Two of these stand upright, 23 mm apart, over the circuit boards of a small drone. They hold an antenna tray between them, support the cover and steady the camera cage. That makes 600 a year.

x runs forward from midway between the motors, z up from the ground. Each frame stands on two posts, 7.5 mm long in x and centred at x 14.4 and 96.4. The ledge is at z 14.5, with M3 threads at z 18.8 and 27. Cross spacers take M3 screws at (-23.5, 41.0), (40.3, 47.7), (98.4, 53.8) and (137.4, 49.5).

The tray and the top of the cage follow a line that peaks at (107, 58.4), falling 6° rearward and 9.7° forward. The cover rests on it over the front post. Boards and their screws reach z 34.5 between the posts. At the front, the frame must fit a 2 mm deep recess in the cage that ends at x 142.8 and z 45.5. Loads are a few newtons: cover, antenna and half of a 150 g camera.

The job is to hold many small things in line, under little load. A flat profile does that, so I mill it from 2 mm 7075 sheet, which also fits the cage's recess. All holes are cut in the same setting as the outline, which keeps posts, tray and cage in line.

The top edge follows the given line. Below it runs a beam 7.5 mm deep, which leaves the space over the boards open for leads and fingers. Two legs, as wide as the posts, stand on the ledges. A slanted brace behind the rear leg and another ahead of the front leg support the overhanging ends, and the triangles between are cut out to save mass.

The front ends in a tongue with its lower edge at z 45.8, which leaves 0.3 mm to the recess below and ahead. Holes are 3.2 mm for M3. The part is flat and the same from either face, so one shape serves both sides.

CAD program (FreeCAD, mm):

```python
"""Spine frame. Lies flat: its x and y are the aircraft's x and z."""

import math
import FreeCAD as App
import Part
from FreeCAD import Vector

BELLY = 2.5  # height of the drone's bottom plate above the ground
PLATE_T, ARM_T = 2, 6
ARM_Z = BELLY + PLATE_T
ARM_TOP = ARM_Z + ARM_T
DECK = ARM_TOP + PLATE_T
M3_FREE = 3.2
FRONT_POST_X = 96.4
REAR_POST_X = 14.4
POST_L = 7.5
POST_FOOT_T = 2
POST_LOW_Z, LATCH_Z = 18.8, 27
SPINE_T = 2
CROWN, BACK_SLOPE, NOSE_SLOPE = (107, 58.4), 6, 9.7
SPINE_TAIL, SPINE_NOSE, SPINE_DEPTH, TONGUE_Z = -29, 142.5, 7.5, 45.8
SPACER_DROP = 3.7
TRAY_SPACER_XS, MOUNT_SPACER_XS = (-23.5, 40.3, 98.4), (137.4, 169)  # the last, at 169, lies in the cage, ahead of this part


def tan(degrees):
    return math.tan(math.radians(degrees))


def outline(corners):
    """A flat face through corners (x, y) or (x, y, radius)."""
    points, edges, ends = [Vector(c[0], c[1], 0) for c in corners], [], []
    for k, (p, c) in enumerate(zip(points, corners)):
        r = c[2] if len(c) > 2 else 0
        if not r:
            ends.append((p,))
            continue
        a = (points[k - 1] - p).normalize()
        b = (points[(k + 1) % len(points)] - p).normalize()
        half = a.getAngle(b) / 2
        setback = r / math.tan(half)
        middle = p + (a + b).normalize() * (r * (1 / math.sin(half) - 1))
        ends.append((p + a * setback, middle, p + b * setback))
    for last, this in zip(ends[-1:] + ends, ends):
        if (this[0] - last[-1]).Length > 1e-6:
            edges.append(Part.LineSegment(last[-1], this[0]).toShape())
        if len(this) > 1:
            edges.append(Part.Arc(*this).toShape())
    return Part.Face(Part.Wire(edges))


def spine_top(x):
    return CROWN[1] - abs(x - CROWN[0]) * tan(BACK_SLOPE if x < CROWN[0] else NOSE_SLOPE)


def spacer_at(x):
    return x, spine_top(x) - SPACER_DROP


def under(x, r):
    return x, spine_top(x) - SPINE_DEPTH, r


foot, leg = DECK + POST_FOOT_T, POST_L / 2
up = Vector(0, 0, SPINE_T)

frame = outline([
    (SPINE_TAIL, spine_top(SPINE_TAIL)), (*CROWN, 10), (SPINE_NOSE, spine_top(SPINE_NOSE)),
    (SPINE_NOSE, TONGUE_Z, 2), (128.5, TONGUE_Z, 3), (124, 48.8, 2),
    (FRONT_POST_X + leg, 29.3, 4), (FRONT_POST_X + leg, foot), (FRONT_POST_X - leg, foot), under(FRONT_POST_X - leg, 4),
    under(REAR_POST_X + leg, 4), (REAR_POST_X + leg, foot), (REAR_POST_X - leg, foot), (-26, 34.3, 6),
]).extrude(up)

windows = [
    outline([(FRONT_POST_X + leg, 32.8, 1.6), (FRONT_POST_X + leg, 51, 10), (120.5, 49.6, 2)]).extrude(up),
    outline([(REAR_POST_X - leg, 17.6, 1.6), under(REAR_POST_X - leg, 5), (-26, spine_top(-26) - SPINE_DEPTH + 0.3, 2.7)]).extrude(up),
]

hole_places = [spacer_at(x) for x in (*TRAY_SPACER_XS, MOUNT_SPACER_XS[0])]
hole_places += [(x, z) for x in (FRONT_POST_X, REAR_POST_X) for z in (POST_LOW_Z, LATCH_Z)]
holes = [Part.makeCylinder(M3_FREE / 2, SPINE_T + 2, Vector(x, y, -1)) for x, y in hole_places]

for tool in windows + holes:
    frame = frame.cut(tool)

result = frame
Part.show(result)
```
